The coolant tray round our surface grinder needs legs under its outer edge, where it hangs over a 600 mm deep pit. Design one leg; eight go into each machine, so 24 a year.

Take heights from the top of the tray's floor and distances inward from the outer face of its wall. The leg carries two surfaces: the border plate, whose underside is at -10 and which is free from the wall inward to the sump's side at 200 mm, and the sump floor, whose underside is at -270 and whose outer edge is at 190 mm. It stands on a levelling wedge with its top at -540, which reaches from 5 to 255 mm inward.

A bundle of cables, 20 mm thick, runs along the wall about 70 mm inward and 100 mm below the tray's floor. It has to pass some of the legs, and all eight are to be alike.

Tray and guards weigh 4 t. Allow 10 kN on one leg, for uneven levelling and people. The pit is wet with coolant and grit.

One flat plate can reach both surfaces, so the leg is a single laser cutting of 20 mm S235, welded under the tray and painted with it. No tooling is needed for 24 a year.

- **Outline:** the foot is 260 mm long, to cover the wedge. The upper part is 180 mm wide and carries the border plate. The step at -270 takes the sump floor, and the upper part passes that floor's edge with 10 mm to spare.
- **Window:** 130 by 190 mm, with 25 mm corner radii. The cables run through it and can be threaded in later.
- **Strength:** beside the window two strips of 25 by 20 mm remain. 10,000 N / 1,000 mm² is 10 MPa.
- **Thickness:** a tall plate would fail by buckling sideways. If the two strips ran the full 530 mm, with the foot free, they would buckle at π² × 210,000 × 33,300 / (4 × 530²) = 61 kN, six times the load.

The model, in OpenSCAD:

```openscad
// Pan leg.

$fn = 96;

PIT = 600;  // from the top of the tray's floor down to the pit's floor
WEDGE_H = 60;
BED_FOOT = WEDGE_H - PIT;
PAN_T = 10;
SUMP_INSET = 200;
SUMP_Z = -260;
LEG_W = 260;  // length of the foot, inward from the wall's outer face
LEG_T = 20;

floor = SUMP_Z - PAN_T;
edge = SUMP_INSET - 20;
corner_r = 8;

window_y = [25, edge - 25];
window_z = [-230, -40];
window_r = 25;

// The leg's outline in (y, z), with its inner corner rounded
module outline() {
    offset(r = -corner_r) offset(delta = corner_r)
        polygon([
            [0, -PAN_T],
            [0, BED_FOOT],
            [LEG_W, BED_FOOT],
            [LEG_W, floor],
            [edge, floor],
            [edge, -PAN_T]
        ]);
}

module window() {
    translate([window_y[0] + window_r, window_z[0] + window_r])
        offset(r = window_r)
            square([
                window_y[1] - window_y[0] - 2 * window_r,
                window_z[1] - window_z[0] - 2 * window_r
            ]);
}

module leg() {
    rotate([90, 0, 90])
        linear_extrude(height = LEG_T, center = true)
            difference() {
                outline();
                window();
            }
}

leg();
```
